A biped's hip and ankle each have a block that rolls sideways in a bracket. One bracket design is to serve both places, so 400 are needed a year. Origin: the point on the roll axis where the pitch axis crosses it; z runs along the roll axis.

- Driven horn: face at z 38.5. Free horn: face at z −16.5. Both have M2 threads on a 9 mm square; the driven one also has a centre screw with a 7.6 mm collar. No cable leaves here.
- The block sweeps a radius of 17.8 about the axis.
- Mating face, 20 from the axis: at the hip, a servo horn centred at z 0 with the same threads and collar; at the ankle, a foot with four M2 holes, in pairs 9 apart at z −4.5 and 28.
- The roll servo can stall at 0.70 N m. One foot may carry all 11 N of weight.
- No dedicated tooling.

A U spans both horns, 55 mm apart inside, and its web lies on the hip's horn or the foot. It is 1.5 mm 5052, laser-cut with two bends. The web's inside is 18.5 mm from the axis, 0.7 mm clear of the block. What stands on it has less. At the hip the four screws need low heads, 3.5 mm wide and 0.9 mm high: 4.5 mm off the middle, these come to 17.9 mm from the axis and clear the block by only 0.1 mm, where an ordinary pan head, 1.6 mm high, would be struck. The horn's centre screw must be low too, 1.5 mm from horn to top and so flush with the web: one like the driven cheek's, 2.2 mm high, would come to 17.8 mm from the axis and touch the block. Roll each hip by hand through its range, with the thigh hanging and again with it raised level to the front, before it is powered. At the ankle the foot's nuts stand 1.6 mm in, and clear only because that joint rolls no more than 30° each way.

The web carries both hole patterns, six screw holes in all, so hip and ankle share one piece. A 7.8 mm hole in the web and one in the driven cheek fit round the screw collars and centre the piece.

In the driven cheek two screws, 9 mm apart and both on one side of the axis, take a stall in shear as a couple, 0.70 N m / 9 mm = 78 N each. The collar has 0.1 mm of play all round and takes no share. Their holes are 2.05 mm, drilled after bending, to keep play low; the others are 2.2 mm.

At the hip the stall also twists the web between driven cheek and horn. Across the two spare holes the shear stress is 3 x 700 / (15.2 x 1.5²) = 61 MPa, a little over half of what the alloy bears. With no cable to let in, the cheeks stay closed round their hubs.

The part in build123d (millimetres):

```python
"""Roll yoke."""

from math import acos, atan2, cos, hypot, sin
from build123d import *

YOKE_T = 1.5  # yokes and holders, which bear a stalled servo
CLEAR_M2 = 2.2
CLOSE_M2 = 2.05  # in a driven cheek: its two screws carry the torque in shear, with 0.3 degrees of play each way
SERVO_W = 19.6
HALF = SERVO_W / 2
CASE = 11  # the faces that brackets seat on
HORN = 14
HORN_SQUARE = 9
HORN_HOLES = [(x * HORN_SQUARE / 2, y * HORN_SQUARE / 2) for y in (-1, 1) for x in (-1, 1)]
CHEEK_HOLES = HORN_HOLES[:2]
CHEEK_R, HUB_HOLE, SLIT = 8.7, 7.8, 2.6
ROLL_REACH = 20
STANDOUT = 13.5  # from a servo's axis to the outside of a plate that stands beside its case
ROLL_SERVO_Z = 24.5
PIVOT_Z = STANDOUT + HORN - CASE
TOE_BOLT = 28
DOWN = (Align.CENTER, Align.CENTER, Align.MAX)


def front(y):
    """The plane at y, parallel to the web: its x and y are the piece's x and z."""
    return Plane.XZ.offset(-y)


def channel(reach, tip, low, high, t):
    """Section of a U with its web at y = reach, its legs down to y = tip, and their insides at z = low and high."""
    with BuildSketch(Plane.YZ) as section:
        with Locations((reach, (low + high) / 2)):
            RectangleRounded(reach - tip + 2 * t, high - low + 2 * t, 2 * t, align=(Align.MAX, Align.CENTER))
        with Locations((reach - t, (low + high) / 2)):
            RectangleRounded(reach - tip + 2 * t, high - low, t, align=(Align.MAX, Align.CENTER), mode=Mode.SUBTRACT)
        with Locations((tip, 0)):
            Rectangle(8 * t, 4 * (high - low), align=(Align.MAX, Align.CENTER), mode=Mode.SUBTRACT)
    return section.sketch


def cheek(reach, slit, t):
    """Outline of a yoke's cheek: it tapers to a round end, with the hub's hole and the lead's slit."""
    root = reach - 2 * t
    touch = atan2(root, HALF) - acos(CHEEK_R / hypot(HALF, root))
    x, y = CHEEK_R * cos(touch), CHEEK_R * sin(touch)
    with BuildSketch() as outline:
        with BuildLine():
            Polyline((x, y), (HALF, root), (HALF, reach), (-HALF, reach), (-HALF, root), (-x, y))
            ThreePointArc((-x, y), (0, -CHEEK_R), (x, y))
        make_face()
        Circle(HUB_HOLE / 2, mode=Mode.SUBTRACT)
        if slit:
            Rectangle(SLIT, 2 * CHEEK_R, align=(Align.CENTER, Align.MAX), mode=Mode.SUBTRACT)
    return outline.sketch


def yoke(reach, bolts, hub_hole=False, slit=True, low=-HORN, high=HORN, t=YOKE_T):
    """A U over horn (high) and free horn (low), with bolts (x, z) through its web."""
    with BuildPart() as piece:
        extrude(channel(reach, -2 * CHEEK_R, low, high, t), SERVO_W, both=True)
        extrude(cheek(reach, slit, t), high - low, both=True, mode=Mode.INTERSECT)
        for face, hole in ((high + t, CLOSE_M2), (low, CLEAR_M2)):
            with Locations(*[(*spot, face) for spot in CHEEK_HOLES]):
                Cylinder(hole / 2, t, align=DOWN, mode=Mode.SUBTRACT)
        with BuildSketch(front(reach)):
            with Locations(*bolts):
                Circle(CLEAR_M2 / 2)
            if hub_hole:
                Circle(HUB_HOLE / 2)
        extrude(amount=t, mode=Mode.SUBTRACT)
    return piece.part


toe_bolts = [(x, TOE_BOLT) for x, _ in CHEEK_HOLES]

result = yoke(ROLL_REACH, HORN_HOLES + toe_bolts, hub_hole=True, slit=False, low=-PIVOT_Z, high=ROLL_SERVO_Z + HORN)
```
